- Fixed to the inside of a steel mesh door. As the door shuts, it pushes a safety shutter open against a spring.
- Datum: the door's upright hinge axis, door shut; "across" runs along the door, "in" runs into the bay.
- Door's inner face: 14.3 mm in.
- Shutter's peg: 15.9 mm in diameter, 170 mm in. The arm must meet it 132.6 mm across with the door 29° open, and bring it to 34.6 mm across.
- The peg can be pushed between 2093.5 and 2113.5 mm above the ground.
- Spring: 29 N at first contact, 60 N with the door shut.
- Live switch parts sweep past while the door is shut. Keep 120 mm from a tip whose near side is 179.4 mm across, and from a blade 174.7 mm across that starts 290 mm in.
- 120 a year, in a ventilated outdoor cabinet.

The arm is a straight finger that must reach far enough to catch the peg, yet stay thin beside live metal. I saw it from 15.875 × 9.53 mm steel bar, which welds to the door.

**Length.** With the door 29° open, the peg touches the arm about 199 mm from the door's face. At 240 mm the arm reaches 41 mm past that point, so it can't miss the peg. Its end stops 36 mm short of the blade, which leaves √(116² + 36²) = 121 mm.

**Width.** One side touches the peg and the other is 121 mm from the live tip. A 19.05 mm bar would cut that to 118 mm.

**Strength.** With the door shut, the peg pushes 156 mm from the root: 60 × 156 / 400 = 23 MPa. The arm gives about 0.1 mm there, so the shutter opens fully.

The 9.53 mm height fits well inside the 20 mm where the peg can be pushed. The bar is tumbled to take off the saw's burrs.

The part in CadQuery (millimetres):

```python
"""Shutter arm.

The origin is the middle of the root's lower edge, on the door's inner face:
50.5 mm across and 14.3 mm in from the hinge axis, 2098 mm above the ground.
X runs across, -Y into the bay and Z up.
"""

import cadquery as cq

PLATE_10 = 9.53
SHUTTER_ARM = (15.875, 240)


# A bar along Y, flat on z = 0.
result = (
    cq.Workplane("XY")
    .center(0, -SHUTTER_ARM[1] / 2)
    .rect(*SHUTTER_ARM)
    .extrude(PLATE_10)
)
```
